- One half of a block that holds a hand pipette in a robot-carried tool. Ten a year.
- Datum: pipette axis z, underside z = 0, parting plane x = 0; this half lies at -x.
- Pipette collar: 26 mm across, z 12 to 20, pushed up with 30 N. Above it the grip grows to 26 x 29 mm at z 67. Sponge bands, 6 x 2 mm, start at z 23 and 59.
- Ejector, sliding 8 mm: sleeve 19 mm across, its arm 9 mm wide to y 17.5; bar 6 x 2 mm, back to y 16.
- Other half: 4 mm dowels standing out 5 mm at (y, z) = (-20.5, 40), (20.5, 36); M3 threads at y ±20.5, z 16 and 56.
- Servo side at x -20: M2.5 threads at y -5 and -17, z 75.25 and 99.25. Its arm takes 40 N upward at x 0, y 17.
- Dock: pin 6 x 5 mm at (-27.5, -10); side wall x -33.5, rear wall y 25, open 45 mm wide.
- Cable boot: neck 7 mm across, 6 long, at y 33.

The collar takes the 30 N of fitting a tip, so it sits in a closed seat with 0.15 mm of play. Above it the bore stands 0.5 mm off the grip, and two grooves squeeze the sponge bands to 1.4 mm to centre the pipette. A channel behind the axis lets the ejector slide.

The servo hangs on a tab 5.6 mm thick. At its lower screw holes 21 mm of full width remains, and sideways bending gives 40 N x 17 mm / (21 x 5.6² / 6) = 6 MPa. The half is printed in PLA on its parting face, so that the layers run along the tab and this stress doesn't pull them apart.

The dowel holes are reamed to 4.1 mm, so the half slides on by hand. M3 heads sink into counterbores, clear of the dock's wall. A lug 6 mm high behind the block traps half the boot's neck. Two blind 4 mm holes are in the front face.

CAD program (FreeCAD, mm):

```python
"""Left casing."""

import FreeCAD as App
import Part
from FreeCAD import Vector

X, Y, Z = Vector(1, 0, 0), Vector(0, 1, 0), Vector(0, 0, 1)
M25_HOLE = (2.9, 5.0)
M3_HOLE = (3.4, 6.2)
SERVO_GRIP = 3  # under every head that draws a print onto a servo
SERVO_NOSE = 11.25
SERVO_SIDE_YS = (-4, -28)
SERVO_SIDE_ZS = (-11, -23)
BLOCK_X, BLOCK_Y, BLOCK_H, SEAT_PLAY = 33, 25, 67, 0.15
CASING_SCREWS = [(y, z) for y in (-20.5, 20.5) for z in (16, 56)]
DOWELS = [(-20.5, 40), (20.5, 36)]
DOWEL_IN = 7
DOWEL_HOLES = (4.05, 4.1)
CASING_GRIP, FRONT_HOLES, FRONT_HOLE_Z = 19.4, (-14.5, -4.5), 27
DOCK_PINS, DOCK_PIN_D, DOCK_PIN_H = [(-27.5, -10), (27.5, -10)], 6, 5
TAB_X, TAB_T, TAB_TOP = -20, 5.6, 108
EJECT_SERVO_Y, EJECT_SERVO_Z = 6, 92 + SERVO_NOSE
BAND_ZS = (23, 59)
BAND_W = 6
BAND_ROOM = 1.4
BOOT_Y = 33
BOOT_NECK = 7
LUG_X = 3.5
LUG_BACK = 39
LUG_H = 6
SEAM = 0.4  # chamfer on each casing's front edge at the split
GRIP_FOOT, GRIP_COLLAR, GRIP_WAIST, GRIP_COLLAR_H, GRIP_WAIST_TOP, GRIP_TOP = 12, 26, 21, 8, 32, 118
GRIP_ROWS = [(GRIP_WAIST_TOP, 21, -10.5, 10.5), (48, 24, -14, 12), (BLOCK_H, 25.6, -16, 12.8), (92, 26, -16, 12.8), (GRIP_TOP - 7, 27, -17, 12.8)]  # z, width, front, back
EJECT_BAR = (3, 14, 16)
EJECT_ARM = (4.5, 17.5, 8)

# a place is a point and the way its z runs
ORIGIN = (Vector(0, 0, 0), Z)


def block(x0, x1, y0, y1, z0, z1):
    return Part.makeBox(x1 - x0, y1 - y0, z1 - z0, Vector(x0, y0, z0))


def rod(d, z0, z1, places=(ORIGIN,)):
    """A cylinder from z0 to z1 along the z of each place."""
    return [Part.makeCylinder(d / 2, z1 - z0, at + way * z0, way) for at, way in places]


def cone(d0, d1, z0, z1, places=(ORIGIN,)):
    return [Part.makeCone(d0 / 2, d1 / 2, z1 - z0, at + way * z0, way) for at, way in places]


def screw_holes(size, seats, grip, sunk):
    """A clearance hole under each screw's seat and a counterbore over it."""
    return rod(size[0], -grip, 0, seats) + rod(size[1], 0, sunk, seats)


def cut_all(shape, tools):
    for tool in tools:
        shape = shape.cut(tool)
    return shape.removeSplitter()


def outline(points):
    corners = [Vector(x, y, 0) for x, y in points]
    return Part.Face(Part.makePolygon(corners + corners[:1]))


TAB_SEATS = [(Vector(TAB_X + SERVO_GRIP, EJECT_SERVO_Y + z, EJECT_SERVO_Z + y), X) for y in SERVO_SIDE_YS for z in SERVO_SIDE_ZS]
CASING_SEATS = [(Vector(-CASING_GRIP, y, z), X * -1) for y, z in CASING_SCREWS]
DOWEL_PLACES = {s: [(Vector(0, y, z), X * s) for y, z in DOWELS] for s in (-1, 1)}


def grip_section(z, width, front, back, grow=0.0):
    r = 10 + grow
    x = width / 2 + grow - r
    y0, y1 = front - grow + r, back + grow - r
    centres = [(x, y1, 0), (-x, y1, 90), (-x, y0, 180), (x, y0, 270)]
    arcs = [Part.makeCircle(r, Vector(cx, cy, z), Z, a, a + 90) for cx, cy, a in centres]
    edges = []
    for arc, following in zip(arcs, arcs[1:] + arcs[:1]):
        start = arc.valueAt(arc.LastParameter)
        end = following.valueAt(following.FirstParameter)
        edges += [arc, Part.LineSegment(start, end).toShape()]
    return Part.Wire(edges)


def grip_skin(grow=0.0):
    """The grip's outside above its collar, or the room that stands so far off it."""
    skin = Part.makeLoft([grip_section(*row, grow) for row in GRIP_ROWS], True, False, False, 8)
    waist = rod(GRIP_WAIST + 2 * grow, GRIP_FOOT + GRIP_COLLAR_H, GRIP_WAIST_TOP)[0]
    return skin.fuse(waist).removeSplitter()


def grip_slice(z, height, grow):
    return grip_skin(grow).common(block(-BLOCK_X, BLOCK_X, -BLOCK_Y, BLOCK_Y, z, z + height))


def casing_block(side):
    """One half of the block, with the seat that traps the pipette's collar and takes the thrust of fitting a tip."""
    plan = [(SEAM, -BLOCK_Y), (BLOCK_X, -BLOCK_Y), (BLOCK_X, BLOCK_Y), (0, BLOCK_Y), (0, SEAM - BLOCK_Y)]
    lug = [(0, BLOCK_Y), (LUG_X + LUG_BACK - BLOCK_Y, BLOCK_Y), (LUG_X, LUG_BACK), (0, LUG_BACK)]
    body, ear = [
        outline([(side * x, y) for x, y in points][::side]).extrude(Z * height)
        for points, height in ((plan, BLOCK_H), (lug, LUG_H))
    ]
    casing = body.fuse(ear).removeSplitter()
    tools = rod(BOOT_NECK, 0, LUG_H, [(Vector(0, BOOT_Y, 0), Z)])
    collar, collar_top = GRIP_COLLAR / 2 + SEAT_PLAY, GRIP_FOOT + GRIP_COLLAR_H + SEAT_PLAY
    tools += rod(2 * 10.25, 0, GRIP_FOOT)
    tools += rod(2 * collar, GRIP_FOOT, collar_top)
    tools.append(grip_skin(0.5))
    for z in BAND_ZS:
        tools.append(grip_slice(z - 0.4, BAND_W + 0.8, BAND_ROOM))
    tools.append(block(-EJECT_BAR[0] - 0.6, EJECT_BAR[0] + 0.6, 0, EJECT_BAR[2] + 0.6, 0, BLOCK_H))
    tools.append(block(-EJECT_ARM[0] - 0.6, EJECT_ARM[0] + 0.6, 0, EJECT_ARM[1] + 0.6, 0, GRIP_FOOT + 0.4))
    pins = [(Vector(x, y, 0), Z) for x, y in DOCK_PINS]
    tools += rod(DOCK_PIN_D + 0.6, 0, DOCK_PIN_H + 1, pins)
    tools += cone(DOCK_PIN_D + 2, DOCK_PIN_D + 0.6, 0, 0.7, pins)
    hole = DOWEL_HOLES[side < 0]
    tools += rod(hole, 0, DOWEL_IN, DOWEL_PLACES[side])
    tools += cone(hole, 0, DOWEL_IN, DOWEL_IN + 0.3 * hole, DOWEL_PLACES[side])
    tools += cone(hole + 0.6, hole, 0, 0.3, DOWEL_PLACES[side])
    return cut_all(casing, tools)


casing = casing_block(-1)
tab = block(TAB_X, TAB_X + TAB_T, -BLOCK_Y, EJECT_SERVO_Y, BLOCK_H, TAB_TOP)
casing = casing.fuse(tab).removeSplitter()
holes = screw_holes(M25_HOLE, TAB_SEATS, SERVO_GRIP, TAB_T - SERVO_GRIP)
holes += screw_holes(M3_HOLE, CASING_SEATS, CASING_GRIP, BLOCK_X)
holes += rod(4, -6, 0, [(Vector(x, -BLOCK_Y, FRONT_HOLE_Z), Y * -1) for x in FRONT_HOLES])

result = cut_all(casing, holes)
Part.show(result)
```
